Armour for the shoulders of a fighting robot, ten a year, white, broad and angular. One shape for left and right would save spares.

Datum is the shoulder's cross axis, at the face of the servo horn; sizes run outward and up. A 2 mm fork base lies on the horn, with screw heads standing on it out to 10 mm from the axis. It has M2 threads 13 mm in front and behind, 8.5 mm up. The fork's cheeks run outward, 46.4 mm apart over their outsides, and a 2.8 mm lead passes along the rear one.

The shell turns with the fork through 150° each way. The torso wall is 3 mm inboard of the datum, and a fin 49 mm behind the axis reaches 6 mm outboard. The arm swings up below the shell; its upper edge then runs from 24 out, 21 down, to 57 out, 2 down. Blows land on the roof.

The shell hangs from the fork's base alone, so stiffness at that end matters most. A 3 mm rib lies on the base and takes the two screws. Two 2.5 mm gussets carry the roof's load into it. A round-topped slot, 21 mm wide, lets the rib drop over the horn's screw heads.

Printed PA12 gives rib, gussets and facets in one piece. The shell is open below, for the powder, the fork and the swinging arm.

It is alike in front and behind, so the same piece turned half round fits the other arm. The walls are 2 mm thick and 64 mm apart over their outsides, which leaves 6.8 mm beside each cheek for the lead. Near the torso its corners stay within about 36 mm of the axis, well clear of the fin.

The roof rises outward to a raised lip that ends 55 mm out, which makes the shoulders look broad.

CAD program (CadQuery, mm):

```python
"""Shoulder shell. In the fork's frame; alike in front and behind, so that one shape serves both arms."""

import math
import cadquery as cq

SHEET = 2  # brackets; the inside bend radius is one thickness
WALL = 2  # printed shells
M2_CLEAR = 2.2
HORN_D = 22
SHELL_HALF, SHELL_RIB, RIB_HALF, GUSSET = 32, 3, 18.5, 2.5
SHELL_SCREWS = [(-13, 8.5), (13, 8.5)]


def outline(plane, corners, r=0):
    """The wire through corners (x, y) on a plane, each rounded by r."""
    corners = [plane.toWorldCoords(c) for c in corners]
    if not r:
        return cq.Wire.makePolygon(corners, close=True)
    bends = []
    for before, at, after in zip(corners[-1:] + corners[:-1], corners, corners[1:] + corners[:1]):
        back, on = (before - at).normalized(), (after - at).normalized()
        reach = r / math.tan(back.getAngle(on) / 2)
        bends.append((at + back * reach, back * -1, at + on * reach))
    edges = []
    for (_, _, leave), (start, way, end) in zip(bends, bends[1:] + bends[:1]):
        edges.append(cq.Edge.makeLine(leave, start))
        edges.append(cq.Edge.makeTangentArc(start, way, end))
    return cq.Wire.assembleEdges(edges)


def both_sides(*half):
    """Corners on the +x side, followed by their mirror images."""
    return [*half, *((-x, y) for x, y in reversed(half))]


def faceted(plane, *rows, r=0):
    """A solid that runs straight from row to row; a row is its distance along the plane's normal, then its corners."""
    wires = [outline(cq.Workplane(plane).workplane(offset=at).plane, corners, r) for at, *corners in rows]
    return cq.Workplane(obj=cq.Solid.makeLoft(wires, True))


cheek = [(1, -10), (3, -13), (32, -10), (41, -2), (51, 24), (46, 26), (25, 22), (17, 17), (4, 15), (1, 11)]
crown = [(0, -10), (2, -13), (32, -10), (41, -2), (52, 25), (46, 30.5), (26, 28.5), (13, 21.5), (3, 19.5), (0, 16)]
eaves = [(-2, -20), (60, -20), (60, 19), (46, 23.5), (25, 19.5), (17, 14.5), (-2, 10)]
vault = [(-2, -20), (60, -20), (60, 21), (46, 27.5), (26, 26), (13, 19), (-2, 14)]
inside = SHELL_HALF - WALL

shell = faceted("XZ", (-SHELL_HALF, *cheek), (6 - SHELL_HALF, *crown), (SHELL_HALF - 6, *crown), (SHELL_HALF, *cheek), r=0.6)
shell = shell.union(faceted("YZ",  # plate on the roof
                            (14, *both_sides((14, 20), (12, 23))),
                            (27, *both_sides((17, 27), (15, 30.5))),
                            (43, *both_sides((17, 29), (15, 31.5)))))
shell = shell.union(faceted("YZ",  # raised lip
                            (40, *both_sides((24, 26), (20, 30.5))),
                            (46, *both_sides((24, 24), (19, 34))),
                            (55, *both_sides((24, 22), (20, 29)))))

# slots in its top and its end
shell = shell.cut(cq.Workplane("XY").box(1.8, 22, 1.8).rotate((0, 0, 0), (0, 1, 0), 29).translate((48.5, 0, 32.5)))
shell = shell.cut(cq.Workplane("YZ", origin=(55, 0, 26)).slot2D(26, 2.2).extrude(-1.5))
# and a groove across the roof's inner end
shell = shell.cut(cq.Workplane("XY").box(1, 26, 1.2).rotate((0, 0, 0), (0, 1, 0), -11).translate((9, 0, 20.7)))

shell = shell.cut(faceted("XZ", (-inside, *eaves), (5 - inside, *vault), (inside - 5, *vault), (inside, *eaves)))

# panel seams
seams = cq.Workplane("XZ", origin=(0, 0.7 - SHELL_HALF, 0))
for a, b in (((35, 11), (46, 24)), ((35, 11), (39, 6)), ((35, 11), (13, 2)), ((13, 2), (3, -0.5)),
             ((39, 6), (43, 6.5)), ((24, 6.5), (19, 17)), ((39, 6), (29, -9))):
    angle = math.degrees(math.atan2(b[1] - a[1], b[0] - a[0]))
    seams = (
        seams.moveTo((a[0] + b[0]) / 2, (a[1] + b[1]) / 2)
        .slot2D(math.dist(a, b) + 1, 1, angle)
        .extrude(1)
    )
shell = shell.cut(seams).cut(seams.mirror("XZ"))

# rib on the fork's base
rib = (
    cq.Workplane("YZ", origin=(SHEET, 0, 0))
    .polyline(both_sides((RIB_HALF, -4), (RIB_HALF, 17.5))).close()
    .extrude(SHELL_RIB)
    .moveTo(0, -HORN_D / 4)  # it drops over the horn's screws
    .slot2D(HORN_D / 2 + HORN_D - 1, HORN_D - 1, 90)
    .cutBlind(SHELL_RIB)
    .pushPoints(SHELL_SCREWS)
    .circle(M2_CLEAR / 2 + 0.1)
    .cutBlind(SHELL_RIB)
)
shell = shell.union(rib)

# gussets from the rib to the roof
gusset = (
    cq.Workplane("XZ", origin=(0, GUSSET - RIB_HALF, 0))
    .polyline([(SHEET + 1, -4), (SHEET + 6, -4), (25, 26.5), (13, 20), (SHEET + 1, 17.5)]).close()
    .extrude(GUSSET)
)
shell = shell.union(gusset).union(gusset.mirror("XZ"))

result = shell
```
